- Holds one tail rotor blade of a small helicopter and turns it to change its pitch.
- Datum: the rotor's centre; x runs out along the pitch axis.
- Pivot: a fixed brass bush on the x axis, 2.95 mm across, between the hub's end face at x = 4.5 and the bush's flange at x = 7.2. The flange is 4 mm across; the head of the M2 screw that clamps it is 3.8 mm across and reaches x = 9.6. The holder bears on the flange, which takes the blade's pull; the blade's seat and root must clear the flange's rim and the screw's head.
- Pitch slider: an arm 1.6 mm thick, centred on x = 0, with a slot 1.6 mm wide. The slot follows a point 8 mm from the pitch axis and moves 2 mm each way along the tail shaft; pitch must run from about 0 to 31 degrees.
- Blade: 1.2 mm thick at the root, with a 1.7 mm hole at x = 13. It should be able to fold in a strike.
- Loads: blade pull 18 N at 8,000 rpm; up to 8 N from the slider if the servo stalls.
- 8,000 a year.

Everything hangs on a 2.6 mm plate that turns on the bush, with 0.1 mm of end play between hub and flange. It is moulded in PA6-GF30, lever, pin and blade pad in one.

The lever reaches 8 mm from the pivot. There a 2.4 mm boss runs inward and ends in a 1.5 mm pin that crosses the slider's slot. At a stalled 8 N the boss's root, 4.55 mm from the slot, sees about 27 MPa, and the pin about 24 MPa where it leaves the boss.

The blade lies under a pad 4.4 mm wide and 1.5 mm thick, on one M1.6 screw through a 1.7 mm hole. Held by this one screw, it can fold when it hits something.

The pivot bore decides how much the blade rattles. It is moulded 0.4 mm small, then drilled and reamed to 3.0 mm. The mould's parting line steps up under the pad, so the blade's seat needs no slide.

The part in CadQuery (millimetres):

```python
"""Blade holder. The origin is the hub's centre; it pivots about x."""

import cadquery as cq

FLOAT = 0.1
TAIL_HUB_L = 9
HOLDER_T = 2.6
HOLDER_ARM = 8
PAD_Z = 2.2
PAD_T = 1.5
TAIL_ROOT_R = 13
BUSH_D = 3

HOLDER_X = (TAIL_HUB_L + FLOAT) / 2
HOLDER_PIN_D = 1.5
CORED = 0.4  # under size, where a bore is drilled and reamed
drilled = True

holder = (
    cq.Workplane("YZ", origin=(HOLDER_X, 0, 0))
    .polyline([(-2.8, 0), (-1.8, -2.6), (1.8, -2.6), (HOLDER_ARM + 1.4, -1.3), (HOLDER_ARM + 1.5, 0), (HOLDER_ARM + 1.4, 1.3),
               (2.2, PAD_Z), (2.2, PAD_Z + PAD_T), (-2.2, PAD_Z + PAD_T)])
    .close()
    .extrude(HOLDER_T)
)

pad = (
    cq.Workplane("XY", origin=(0, 0, PAD_Z))
    .moveTo((HOLDER_X + TAIL_ROOT_R) / 2, 0)
    .rect(TAIL_ROOT_R - HOLDER_X, 4.4)
    .extrude(PAD_T)
    .moveTo(TAIL_ROOT_R, 0)
    .circle(2.2)
    .extrude(PAD_T)
    .moveTo(TAIL_ROOT_R, 0)
    .circle(0.85)
    .cutBlind(PAD_T)
)

boss = cq.Workplane("YZ", origin=(1, HOLDER_ARM, 0)).circle(2.4 / 2).extrude(HOLDER_X - 1)
pin = cq.Workplane("YZ", origin=(-2, HOLDER_ARM, 0)).circle(HOLDER_PIN_D / 2).extrude(3)
bore = (
    cq.Workplane("YZ", origin=(HOLDER_X, 0, 0))
    .circle((BUSH_D if drilled else BUSH_D - CORED) / 2)
    .extrude(HOLDER_T)
)

result = holder.union(pad).union(boss).union(pin).cut(bore)
```
